- Carries the rotor of a drone motor in its two bearings and centres the propeller.
- All heights from the motor's mounting face, up positive.
- Bearings: 12 mm bore, at 0 to 6 and 14 to 20 mm. They must go on without force across the balls; retaining compound is allowed.
- Below the lower bearing: a 0.5 mm shim and a DIN 471 circlip for 12 mm.
- Between the upper bearing and the bell: a wave spring washer, 0.9 mm high as fitted, which pushes the bell up with 20 N.
- Rotor bell: bore 12.47 mm from 20.9 to 28.3 mm, a shoulder at 28.8 and a 15.2 mm recess above it. The shaft enters from above.
- Propeller: underside at 31 mm, hub 9 mm high, bore 10.06 mm with a 0.5 mm chamfer at the underside.
- The propeller pulls the bell up with 82 N at peak, at up to 4,000 rpm. Its torque goes straight into the bell.
- Damp air; 600 a year.

Since the bell pulls upward, the shaft needs a stop above it and another below the bearings. A 15 × 2 mm head rests on the bell's shoulder, and a circlip groove, 11.5 mm across, lies just under the shim. At the groove 60 mm² remains. The propeller's 82 N and the wave washer's 20 N make 102 N, which is 1.7 MPa.

The journal is 11.98 mm, 0.02 under the bearings' bore, and slides in with compound. It also passes freely through the bell. Only the 12.5 mm seat above it grips, with 0.03 mm of interference, and a 1 mm taper leads it in.

A 10 mm spigot centres the propeller and ends 1 mm below the top of its hub, so it cannot hold a clamp off. A 7.5 mm bore right through saves mass.

I choose 420 stainless because it resists damp and can be hardened. It is turned soft, hardened, then ground on the seats.

The part in build123d (millimetres):

```python
"""Motor shaft."""

import math
from build123d import *

BASE_H = 20
BEARING_BORE = 12
BELL_TOP = 31
SHAFT_HEAD_D, SHAFT_HEAD_T, SPIGOT_D, SPIGOT_H, SHAFT_END, SHAFT_BORE = 15, 2, 10, 8, -3.5, 7.5
SHAFT_FILLET, SHAFT_SEAT_D, JOURNAL_PLAY = 0.5, 12.5, 0.02  # the journal slides into the bearings, with retaining compound
WAVE_H = 0.9
SHIM_T = 0.5
GROOVE_D = 11.5
GROOVE_W = 1.1


def sin(degrees):
    return math.sin(math.radians(degrees))


def cos(degrees):
    return math.cos(math.radians(degrees))


def tan(degrees):
    return math.tan(math.radians(degrees))


def blends(corners):
    """For each corner (x, y, radius): where its arc starts, its middle and its end. A radius shrinks to fit a short side."""
    points, count = [Vector(c[0], c[1]) for c in corners], len(corners)
    legs = [(points[k - 1] - p, points[(k + 1) % count] - p) for k, p in enumerate(points)]
    halves = [a.get_angle(b) / 2 for a, b in legs]
    wanted = [c[2] / tan(half) if len(c) > 2 else 0 for c, half in zip(corners, halves)]
    out = []
    for k, (p, (a, b), half, cut) in enumerate(zip(points, legs, halves, wanted)):
        if cut:
            cut *= min(1, 0.98 * a.length / (cut + wanted[k - 1]), 0.98 * b.length / (cut + wanted[(k + 1) % count]))
            a, b = a.normalized(), b.normalized()
            out.append((p + a * cut, p + (a + b).normalized() * cut * (1 - sin(half)) / cos(half), p + b * cut))
        else:
            out.append((p, None, p))
    return out


def outline(corners):
    """The face within corners (x, y) or (x, y, radius), looking up."""
    arcs, edges = blends(corners), []
    for (start, middle, end), following in zip(arcs, arcs[1:] + arcs[:1]):
        if middle is not None:
            edges.append(Edge.make_three_point_arc(start, middle, end))
        edges.append(Edge.make_line(end, following[0]))
    face = Face(Wire(edges))
    return face if face.normal_at().Z > 0 else -face


def about_z(profile):
    """The half section (radius, z) of a round piece."""
    return Plane.XZ * outline(profile)


BELL_BOTTOM = BASE_H + WAVE_H
SHAFT_NECK = BELL_TOP - SHAFT_HEAD_T - 0.2
GROOVE_TOP, JOURNAL_D = -SHIM_T, BEARING_BORE - JOURNAL_PLAY

r, top = JOURNAL_D / 2, BELL_TOP + SPIGOT_H
with BuildPart() as shaft:
    revolve(about_z([(0, SHAFT_END), (r - 0.5, SHAFT_END), (r, SHAFT_END + 0.5), (r, BELL_BOTTOM), (SHAFT_SEAT_D / 2, BELL_BOTTOM + 1),
                     (SHAFT_SEAT_D / 2, SHAFT_NECK, SHAFT_FILLET), (SHAFT_HEAD_D / 2, SHAFT_NECK), (SHAFT_HEAD_D / 2, SHAFT_NECK + SHAFT_HEAD_T),
                     (SPIGOT_D / 2, SHAFT_NECK + SHAFT_HEAD_T, SHAFT_FILLET), (SPIGOT_D / 2, top - 0.5), (SPIGOT_D / 2 - 0.5, top), (0, top)]), Axis.Z)
    with BuildSketch(Plane.XY.offset(GROOVE_TOP)):
        Circle(BEARING_BORE)
        Circle(GROOVE_D / 2, mode=Mode.SUBTRACT)
    extrude(amount=-GROOVE_W, mode=Mode.SUBTRACT)
    Hole(SHAFT_BORE / 2)

result = shaft.part
```
